An electric screwdriver hangs upright in a split clamp, and this is the removable front half, taken off whenever a driver is changed. The driver's steel collar is 62 mm across, with its axis at x = 0, y = 50 mm, and is cylindrical from z = 907 to 962. The fixed half behind it is 100 mm wide, from z = 909 to 946; its face is at y = 51, with M5 threads 14 mm deep at x = ±41, z = 927.5. The joint must hold 2 N m about the axis and 50 N along it without marking the collar. Access is from the front only, and the yearly number is 80.

The cap has to squeeze the collar before the halves meet. Its face therefore stops at y = 49, which leaves a 2 mm slit. The bore has the collar's own 62 mm, so the pressure is spread and leaves no marks.

Holding 2 N m and 50 N together by friction takes √((2,000/31)² + 50²)/(2 × 0.15) = 272 N of clamping. Two M5 screws give many times that, so one at each side is enough, and a driver change means two screws.

I mill it from a 6061-T6 block, 100 × 38 × 37 mm, as wide and high as the fixed half. In front of the bore 8 mm is left, which keeps the cap stiff. The screws enter from the front in counterbores 12 mm deep. An M5 × 40 then reaches 12 mm into the fixed half's thread, and its head lies below the surface.

The part in FreeCAD (millimetres):

```python
"""Clamp cap."""

import FreeCAD as App
import Part
from FreeCAD import Vector

DRIVER_PLATE_WIDTH = 100
BIT_Y = 50
COLLAR_D = 62
CLAMP_LOW, CLAMP_TOP, CLAMP_FRONT, CLAMP_SLIT, CLAMP_BOLT_X = 909, 946, 11, 2, 41
CLEARANCE = {3: 3.4, 4: 4.5, 5: 5.5, 6: 6.6, 8: 9, 12: 13.5}
COUNTERBORE = {3: 6.5, 4: 8, 5: 10, 6: 11, 8: 15}


def counterbored(m, point, way, depth, sink):
    """A cutter for a screw hole that goes from point along way."""
    hole = Part.makeCylinder(CLEARANCE[m] / 2, depth, point, way)
    return hole.fuse(Part.makeCylinder(COUNTERBORE[m] / 2, sink, point, way))


CLAMP_Z = (CLAMP_LOW + CLAMP_TOP) / 2
CAP_FACE = BIT_Y - CLAMP_SLIT / 2


def make_clamp_cap():
    height = CLAMP_TOP - CLAMP_LOW
    cap = Part.makeBox(DRIVER_PLATE_WIDTH, CAP_FACE - CLAMP_FRONT, height,
                       Vector(-DRIVER_PLATE_WIDTH / 2, CLAMP_FRONT, CLAMP_LOW))
    upright = [e for e in cap.Edges if e.BoundBox.ZLength > height / 2]
    cap = cap.makeFillet(1, upright)

    collar = Part.makeCylinder(COLLAR_D / 2, height, Vector(0, BIT_Y, CLAMP_LOW))
    screws = [counterbored(5, Vector(x, CLAMP_FRONT, CLAMP_Z), Vector(0, 1, 0), CAP_FACE - CLAMP_FRONT, 12)
              for x in (-CLAMP_BOLT_X, CLAMP_BOLT_X)]
    for cutter in [collar, *screws]:
        cap = cap.cut(cutter)
    return cap.removeSplitter()


result = make_clamp_cap()
Part.show(result)
```
